- What it is: a dummy headset microphone on a toy robot's face. It runs from the left ear to beside the mouth.
- Datum: the head's middle; x to the robot's left, y back, z up.
- Face, near the mouth: a 6.0 mm well at x = 31.5, z = -30.3, whose floor is at y = -23.5. A 2.5 mm hole through the floor can be reached from inside. A second hole, 2.6 mm, is at x = 24.3, z = -29.5.
- Ear: its rim stands at x = 51. A notch in the rim, 3.4 mm high round z = -16.1 and 4.2 deep, is open from y = -15.6 to -3.6. The ear slides on from behind, after the boom.
- Between these the piece follows the face's curved skin.
- Load: 70 N pull by a child, anywhere along it.
- Yearly need: 100,000.

A pull anywhere means both ends must hold. At the mouth end a 5.6 mm boss goes down the well to its floor and takes a 2.3 mm thread-forming screw from inside, so no screw shows. A 2.4 mm peg in the second hole stops the boom from turning about that screw.

At the ear end a hook, 3.8 x 3 mm, points backward, and the ear's notch slides over it, which saves a second screw. Its tip is tapered to find the notch.

The piece is injection moulded in red ABS. Boss, peg and hook all lie along y, so the mould opens in that direction without a slide. The thick block by the mouth is hollowed from behind, and a tie joins the boss to its upper wall. The boss is cored beyond the screw, against sink marks on the visible front. The core goes on to y = -40.2, which leaves 3.6 mm of plastic before it, as much as the front has beside the boss; a core that ended at y = -39 would leave 4.8 mm. A rib should have about 60% of its wall, and the upper wall is 1.5 mm thick, so the tie is 0.9 mm thick at the front; one of 4 mm would show as a sink mark. A thin tie needs room beside it: if boss and upper wall were only 0.3 mm apart, the mould's steel there would be a blade that breaks. So the hollow's upper edge over the boss runs from (22.8, -26.2) to (33, -25.9) in x and z, which leaves 1 mm for the steel. The stretch from the block toward the ear is solid and over 4 mm thick, so the gate sits there, on the back edge of its underside, where the trimmed scar hardly shows. It is 3 mm thick, so that it stays open until the stretch is packed out. The back follows the face in plan. Along the block's upper edge it is cut to the skin with 0.15 mm to spare; below that it stands off, measured along y, by 2.6 mm beside the boss and by over 10 mm at the lower edge under it.

CAD program (build123d, mm):

```python
"""Boom."""

import math
from functools import cache
from build123d import *

DRAFT = 1.0
SLIGHT = 0.7
ROOT_R = 0.5
LEAD_IN = 0.4
SMALL_PILOT = 1.8
HEAD_W, HEAD_UP, HEAD_DOWN = 54.5, 49.5, 44  # from its middle
HEAD_DEPTH = 46  # each way from the seam
HEAD_FLAT = 51  # seats of the ears
TRIM_SEAT_Y = -23.5  # where the boom's boss seats in the face
BOOM = [(19, -31.5), (23.5, -37), (44.5, -37.3), (46.5, -34.5), (52.5, -31), (55.5, -25.5), (56, -20), (51, -20), (49.5, -25), (45.5, -26), (41, -21.8), (32, -24.3), (20.3, -24.6)]
BOOM_BACK = [(17, -41.4), (31, -36.3), (42, -27.3), (47, -19.5), (57, -2)]  # in plan, (x, y)
BOOM_FRONT = [(17, -41.8), (25.7, -46.3), (36, -41.8), (45.5, -32), (48.5, -24.5), (57, -10)]
BOOM_SCREW, BOOM_PEG = (31.5, -30.3), (24.3, -29.5)
BOOM_BOSS, BOOM_CORED_Y = 5.6, -40.2  # the core ends as far behind the front as the hollow beside it
BOOM_TIE = 0.4  # thickness at y = -20; the draft makes it 0.9 at the front, 60% of the upper wall
BOOM_HOOK, BOOM_HOOK_AT = (3.8, 3), (53.1, -16.1)  # its tail hooks into a notch in the ear's rim
BOOM_NECK_Y, BOOM_HOOK_Y = -9.6, (-12.8, -5)  # the back of the neck that carries the hook; the hook's root and tip
BOOM_THROAT = [(49, -20.2), (59, -20.2), (59, -12), (49, -12)]  # room behind the neck for the ear's wall


def slope(degrees):
    return math.tan(math.radians(degrees))


def flipped(points):
    return [(-x, y) for x, y in reversed(points)]


def both(half):
    """A whole outline from its right half."""
    return [*half, *(p for p in flipped(half) if p[0])]


def shifted(points, dx, dy):
    return [(x + dx, y + dy) for x, y in points]


def oblong(width, height, x=0, y=0):
    return shifted(both([(width / 2, -height / 2), (width / 2, height / 2)]), x, y)


def grown(points, by):
    """The outline with each side moved outward."""
    corners = [Vector(p) for p in points]
    way = math.copysign(1, sum(a.cross(b).Z for a, b in zip(corners, corners[1:] + corners[:1])))
    out = []
    for before, here, after in zip(corners[-1:] + corners, corners, corners[1:] + corners[:1]):
        m, n = (side.normalized().cross(Vector(0, 0, way)) for side in (here - before, after - here))
        moved = here + (m + n) * (by / (1 + m.dot(n)))
        out.append((moved.X, moved.Y))
    return out


def rounded(points, radius=0):
    """A closed wire; each corner takes the radius, or as much of it as its sides allow."""
    corners = [Vector(p) for p in points]
    if not radius:
        return Wire.make_polygon(corners)
    arcs = []
    for before, here, after in zip(corners[-1:] + corners, corners, corners[1:] + corners[:1]):
        a, b = before - here, after - here
        half = math.radians(a.get_angle(b)) / 2
        leg = min(radius / math.tan(half), 0.46 * a.length, 0.46 * b.length)
        middle = (a.normalized() + b.normalized()).normalized() * (leg * (1 - math.sin(half)) / math.cos(half))
        arcs.append((here + a.normalized() * leg, here + middle, here + b.normalized() * leg))
    return Wire([edge for arc, following in zip(arcs, arcs[1:] + arcs[:1]) for edge in (Edge.make_three_point_arc(*arc), Edge.make_line(arc[2], following[0]))])


def prism(points, start, end, radius=0, draft=DRAFT, plane=Plane.XY):
    """The outline, true to size at start and narrowing by the draft toward end, both along the plane's normal."""
    inset = abs(end - start) * slope(draft)
    if not draft:
        return Solid.extrude(plane.offset(start) * Face(rounded(points, radius)), plane.z_dir * (end - start))
    return Solid.make_loft([plane.offset(start) * rounded(points, radius), plane.offset(end) * rounded(grown(points, -inset), radius)], ruled=True)


def along_y(points, start, end, radius=0, draft=DRAFT):
    """A prism of an (x, z) outline, from one y to another."""
    return prism(points, -start, -end, radius, draft, Plane.XZ)


def rod(start, end, d, draft=0.0):
    """A round body of diameter d at start that widens by the draft toward end."""
    way = Vector(end) - Vector(start)
    plane = Plane(start, z_dir=way)
    return Solid.make_cone(d / 2, d / 2 + way.length * slope(draft), way.length, plane) if draft else Solid.make_cylinder(d / 2, way.length, plane)


def post(at, start, end, d, draft=SLIGHT):
    """A rod along y at (x, z)."""
    return rod((at[0], start, at[1]), (at[0], end, at[1]), d, draft)


def pilot(start, way, depth, d):
    """A tapered hole for a thread-forming screw, of diameter d where the thread grips."""
    return rod(start, Vector(start) + Vector(way) * depth, d + 0.07, -SLIGHT)


def pilot_y(at, start, depth, d):
    return pilot((at[0], start, at[1]), (0, 1, 0), depth, d)


def within(skin, *outlines):
    """What the outlines hold inside a skin: added to a piece, it is a relief with that skin as its top."""
    with BuildPart() as patch:
        add(outlines)
        add(skin, mode=Mode.INTERSECT)
    return patch.part


def arch(middle, across, out, fullness, lean=0.0, steps=10):
    """Half a superellipse from middle + across over middle + out to middle - across; both ends lean in by the slope lean, for draft."""
    middle, across, out = Vector(middle), Vector(across), Vector(out)
    tuck, points = min(lean * out.length / across.length, 0.3), []
    for k in range(steps + 1):
        c, s = math.cos(math.pi * k / steps), math.sin(math.pi * k / steps) * (k < steps)
        r = (abs(c) ** fullness + s ** fullness) ** (-1 / fullness)
        points.append(middle + across * (r * c * (1 - tuck * r * s)) + out * (r * s))
    ways = [(out - across * tuck) * (math.pi / steps), (out + across * tuck) * (-math.pi / steps)]
    return Edge.make_spline(points, ways, parameters=list(range(steps + 1)), scale=False)


def head_section(y, grow, depth=0.0):
    """The head's outline at a share of its depth."""
    wide, up, down = ((1 - depth ** power) ** (1 / power) * (1 - 0.03 * depth) for power in (2.5, 2.3, 3.6))
    across = ((HEAD_W + grow) * wide, 0, 0)
    return Wire([arch((0, y, 0), across, (0, 0, (HEAD_UP + grow) * up), 2 + 0.3 * wide, steps=8),
                 arch((0, y, 0), across, (0, 0, -(HEAD_DOWN + grow) * down), 2 + 0.75 * wide, steps=8)])


@cache
def dome(grow=0.0, side=-1, past=0.0, rim=0.0):
    """Half of the head's skin, grown or shrunk; side -1 is the face. It begins past the seam if it is to cut, and rim draws it in further there."""
    depths = (0, 0.17, 0.34, 0.5, 0.65, 0.78, 0.88, 0.95, 0.985, 0.998)
    return Solid.make_loft([head_section(side * ((HEAD_DEPTH + grow) * depth if depth else -past), grow - rim * math.cos(math.pi / 2 * min(depth / 0.6, 1)) ** 2, depth) for depth in depths])


def flats(x, side, low=-70):
    """What lies outside x and -x above low, leaning in from the seam for draft."""
    plan = [(x + 3 * slope(DRAFT), -3 * side), (70, -3 * side), (70, 60 * side), (x - 60 * slope(DRAFT), 60 * side)]
    return [prism(points, low, 70, draft=0) for points in (plan, flipped(plan))]


@cache
def skull(grow=0.0, side=-1, past=0.0, rim=0.0):
    """The dome with the ears' flats."""
    return dome(grow, side, past, rim).cut(*flats(HEAD_FLAT + grow - rim, side))


def behind_boom(by=0.0):
    """All that lies behind the boom's back."""
    line = shifted(BOOM_BACK, 0, by)
    return prism([(0, line[0][1]), *line, (75, line[-1][1]), (75, 20), (0, 20)], -60, 0, draft=0)


def boom_hook():
    """The finger that enters the ear, with its lead-in."""
    root, tip = BOOM_HOOK_Y
    steps = ((root, -0.05), (tip - 1, -0.13), (tip, -LEAD_IN))
    return Solid.make_loft([Plane.XZ.offset(-y) * rounded(grown(oblong(*BOOM_HOOK, *BOOM_HOOK_AT), grow), ROOT_R) for y, grow in steps], ruled=True)


hollow = [(21.8, -31.3), (24.8, -34.9), (42.5, -35.2), (42.5, -27), (40, -24.6), (33, -25.9), (22.8, -26.2)]  # leaves the mould 1 mm of steel over the boss
(wide, high), (hook_x, hook_z) = BOOM_HOOK, BOOM_HOOK_AT
boss = post(BOOM_SCREW, TRIM_SEAT_Y, -41.8, BOOM_BOSS).mirror(Plane.XY.offset(BOOM_SCREW[1]))  # its seam lies in the tie
tie = along_y(shifted(oblong(BOOM_TIE, BOOM_BOSS, *BOOM_SCREW), 0, BOOM_BOSS / 2), -20, -48, draft=-SLIGHT)  # from the boss to the upper wall
with BuildPart() as boom:
    add([along_y(BOOM, -1, -48, 1.2, SLIGHT), along_y(oblong(wide, 3 * high, hook_x, hook_z - high), BOOM_NECK_Y, -48, ROOT_R, SLIGHT)])
    add(prism([*BOOM_FRONT, (57, 5), (17, 5)], -45, -10, draft=0), mode=Mode.INTERSECT)
    add(along_y(BOOM_THROAT, BOOM_NECK_Y, 0, draft=-SLIGHT), mode=Mode.SUBTRACT)
    for edge, way in ((-28, 1), (-31.5, -1)):  # the bevels along the block
        add(Solid.make_loft([Plane.YZ.offset(x) * rounded([(y - 0.5, edge), (y + 3.5, edge + 9 * way), (y - 5, edge + 9 * way)])
                             for x, y in ((19, -49.5), *BOOM_FRONT[1:4], (48, -29.5))], ruled=True), mode=Mode.SUBTRACT)
    add([behind_boom(), skull(0.15), within(prism([*shifted(BOOM_FRONT, 0, 3.6), (57, 5), (17, 5)], -45, -15, draft=0), along_y(hollow, -20, -48, 1) - tie)], mode=Mode.SUBTRACT)
    add([boss, post(BOOM_PEG, -32.5, -43, 2.4), boom_hook()])
    add(pilot_y(BOOM_SCREW, TRIM_SEAT_Y, BOOM_CORED_Y - TRIM_SEAT_Y, SMALL_PILOT), mode=Mode.SUBTRACT)

result = boom.part
```
